This piece closes the front of a cart's battery bay and keeps the battery from sliding forward. The datum is the cart's middle, on the top face of the carrier plate below.

Two square steel posts flank the opening; their inner faces lie 160 mm to each side, and they are 94 mm high. The battery weighs 11 kg and is 280 mm wide. Rubber blocks press its front face against the wall, from 8.5 mm above the datum upwards; its top is at 116.5 mm. Cables cross above the wall; the lowest is 110 mm above the datum and must stay clear.

If the cart runs into a rack at 1.39 m/s and stops within 10 mm, the battery pushes with about 1.1 kN. The bay is indoors but dusty. Annual need: 200.

A plain rectangle does this job: 320 x 94 mm, laser-cut from 3 mm S235 and welded to both posts and the carrier. It needs no fold, because three of its edges are held.

For the collision I count only the two ends as held. Then 1,100 N over the battery's 280 mm, in the middle of a 320 mm span, gives 1,100 x (3 x 320² - 280²) / (24 x 320) = 32.8 N m at the ends. On a section of 94 x 3² / 6 = 141 mm³ that makes 232 MPa, only just below the yield of 235. The welded lower edge relieves it further.

The wall stops at the posts' height. That backs the battery over 85 mm of its 108 mm height, and leaves 16 mm to the cables above. It has no holes, so the battery bears on an unbroken face. As a closed panel it also keeps the two posts square to each other.

The part in OpenSCAD (millimetres):

```openscad
// Front wall, drawn flat: +y is up, y = 0 stands on the carrier plate, and z = 0 is the battery's side.

$fn = 96;

SQUARE = 20;
FRAME_Z = 292;
HEAVY_T = 8;
LIGHT_T = 3;
CASTER_H = 186;
BUMPER_T = 4;
CARRIER_Z = CASTER_H + BUMPER_T;
CARRIER_TOP = CARRIER_Z + HEAVY_T;
WALL_X = 177;
WALL_H = FRAME_Z - CARRIER_TOP;
FRONT_WALL_W = 2 * (WALL_X + LIGHT_T - SQUARE);

module wall() {
    translate([-FRONT_WALL_W / 2, 0, 0])
        cube([FRONT_WALL_W, WALL_H, LIGHT_T]);
}

wall();
```
